- Fixed upright axle for a plastic cam drum that turns half a turn and back.
- Heights in mm from the upper face of the aluminium foot it stands in.
- Foot: 12 thick, but 13.5 at the axle, where a shoulder runs underneath; through hole of 5.
- Drum: bore 6, from 4.8 to 52.7, running dry. Its underside is flat only out to 4.1 from the axis; a groove begins there.
- Top plate: underside at 53, with a recess 5.95 across and 1 deep for the axle's end. An M3 screw through the plate must find 6 of thread.
- The axle sets the gear centres, so neither end may shift.
- Load: 100 N sideways at 9.6.
- 10 to 40 °C, cleanroom, 400 a year.

Both ends are located: a tail pressed into the foot and a journal that enters the plate's recess. Stainless 303 turns cleanly and gives the plastic a bare, rust-free surface to run on.

The tail is 5.02 mm for the 5 mm hole and 10 mm long. If the top plate gave no support at all, it would bend with 960 N mm, or 77 MPa.

The journal is 5.92 mm, so the drum has 0.08 mm of play. Over the temperature range its bore changes by about 0.02 mm, and it stays free. The same diameter fits the recess with 0.03 mm.

A collar 4.8 mm high carries the drum and also stops the press fit. It is 8 mm across, which keeps it inside the drum's flat. The M3 hole in the top end is 7 mm deep. The journal is turned against the tailstock, because it is 49 mm long.

The model, in CadQuery:

```python
"""Axle."""

import cadquery as cq

PRESS = 0.02
HOUSING_H = 65
FOOT_T = 12
M3_DEEP = 7
CAM_TOP = 38.8
CAM_H = 22
CAM_Z = CAM_TOP - CAM_H
AXLE_D = 5.92
COLLAR_D = 8
AXLE_HOLE = 5
AXLE_TAIL_L = 10
AXLE_TAIL_D = AXLE_HOLE + PRESS
AXLE_SEAT = 1
COLLAR_H, AXLE_L = CAM_Z - FOOT_T, HOUSING_H - FOOT_T + AXLE_SEAT

result = (
    cq.Workplane("XY", origin=(0, 0, -AXLE_TAIL_L))
    .circle(AXLE_TAIL_D / 2)
    .extrude(AXLE_TAIL_L)
    .faces(">Z")
    .workplane()
    .circle(COLLAR_D / 2)
    .extrude(COLLAR_H)
    .faces(">Z")
    .workplane()
    .circle(AXLE_D / 2)
    .extrude(AXLE_L - COLLAR_H)
    .faces("<Z or >Z")
    .edges()
    .chamfer(0.3)
    .faces(">Z")
    .workplane()
    .hole(3, M3_DEEP)
)
```
